Something must hold the glass in a bicycle oil lamp and let the owner change a broken lens without tools.

Measure forward from the door's front face. The lens is 48 mm in diameter; its flat front lies at 2.9 mm, with a soft washer behind it. The bezel round it is thin brass with a throat of 24.25 mm radius. Just behind the throat runs a vee groove with 45-degree flanks, 24.9 mm in radius at its bottom, which lies 3.5 mm forward.

The lens weighs 14 g and sees jolts of 5 g, so the load is only 0.7 N, but it must not rattle. A clear view at least 42 mm across is wanted, apart from whatever the fingers need to grip. The place is warm and gets rain. Yearly need: 30,000.

A groove and a light load suit a sprung wire ring: one piece, no thread, no tool. It is 1.6 mm spring steel wire, formed on a wire machine and blackened.

In place the ring's outside radius is 24.7 mm, so it sits 0.45 mm behind the throat and 0.2 mm short of the groove's bottom. It is wound larger than that and springs outward. The groove's front flank turns this push into a push back onto the glass, which takes up any looseness.

To pass the throat the ring must shrink by 0.45 mm in radius, or 2.8 mm in circumference. The gap between its ends is about 6 mm, so they do not meet.

One end turns inward as a prong, about 8 mm long, for the fingers to pull. Its bend has an inside radius of 2.4 mm, one and a half times the wire. Elsewhere the ring covers only the lens's edge and leaves 46 mm in view.

CAD program (FreeCAD, mm):

```python
"""Lens ring, drawn as it sits in the groove.

z = 0 is the middle of the wire, 3.7 mm forward of the door's front face; +z points forward.
"""

import math

import FreeCAD as App
import Part
from FreeCAD import Vector

RING_WIRE, RING_GAP, PRONG = 1.6, 16, 8
RING_R = 23.9


def polar(radius, angle):
    a = math.radians(angle)
    return Vector(radius * math.cos(a), radius * math.sin(a), 0)


def lens_ring_path():
    start = 90 - RING_GAP
    sweep_angle = 1.5 * RING_GAP - 360
    end = start + sweep_angle
    bend_r = 2 * RING_WIRE
    centre = polar(RING_R - bend_r, end)

    def on_bend(turn):
        return centre + polar(bend_r, end - turn)

    ring_end = polar(RING_R, end)
    bend_end = on_bend(100)
    prong_end = bend_end + polar(PRONG - 2 * RING_WIRE, end - 100 - 90)

    return Part.Wire([
        Part.Arc(polar(RING_R, start), polar(RING_R, start + sweep_angle / 2), ring_end).toShape(),
        Part.Arc(ring_end, on_bend(50), bend_end).toShape(),
        Part.LineSegment(bend_end, prong_end).toShape(),
    ])


path = lens_ring_path()
d = RING_WIRE

profile = Part.Wire([
    Part.Circle(polar(RING_R, 90 - RING_GAP), polar(1, -RING_GAP), d / 2).toShape()
])

result = path.makePipeShell([profile], True, False)
Part.show(result)
```
